Behind a robot's wrist is the opening through which one of its bevel gears is fitted. It has to be shut so that grease stays in and splashed oil stays out (IP54).

Sizes are from the wrist's bending axis. The opening's face lies 44 mm behind it and is 46 mm across. The bore is 29 mm, with a recess for a 29 x 1.5 O-ring round its mouth, 33 mm across and 1.15 deep. Four M3 threads, 7 mm deep, stand on a 38 mm circle at 45°. The gears stay more than 25 mm away from the face.

When the wrist bends, this end sweeps past the fork that carries it, so everything, screw heads included, must stay within 58 mm of the bending axis. It bears no load. 300 wrists a year.

The cap has to press an O-ring evenly and stay thin. A flat underside does the sealing: it closes the 1.15 mm recess over the 1.5 mm ring and squeezes it by 23%.

A spigot 28.96 mm across and 3 mm long goes into the bore. It centres the cap and keeps the ring from slipping inward while the screws are set. With over 25 mm free behind the face, it is nowhere near the gears.

The plate is 46 mm across, like the face, and 3 mm thick. Its outer corner is then √(47² + 23²) = 52 mm from the bending axis, and low button-head screws stay inside that too, so it passes the fork with room to spare. The rim's edge is broken by 0.5 mm. Four 3.4 mm holes take the screws.

A round piece with a spigot is quickest turned from bar. 6061 gives the ring a smooth, rustproof face, and the outside is painted.

The model, in CadQuery:

```python
"""Wrist cap. z = 0 is its underside, on the opening's face 44 behind the bending axis; z points out of the wrist."""

import cadquery as cq

LEAD = 0.6  # lead-in chamfer of seats and spigots
PLAY = 0.04
CLEAR = {3: 3.4, 4: 4.5, 5: 5.5, 6: 6.6, 8: 9, 10: 11, 14: 15.5, 16: 17.5}

WRIST_CAP_R = 23
GEAR_ROOM_D = 29


def shaft_r(d):
    return (d - PLAY) / 2


flange = cq.Workplane("XY").circle(WRIST_CAP_R).extrude(3).faces(">Z").edges().chamfer(0.5)
spigot = cq.Workplane("XY").circle(shaft_r(GEAR_ROOM_D)).extrude(-3).faces("<Z").edges().chamfer(LEAD)

result = (
    flange.union(spigot)
    .faces(">Z")
    .workplane(origin=(0, 0, 3))
    .polarArray(38 / 2, 45, 360, 4)
    .hole(CLEAR[3])
)
```
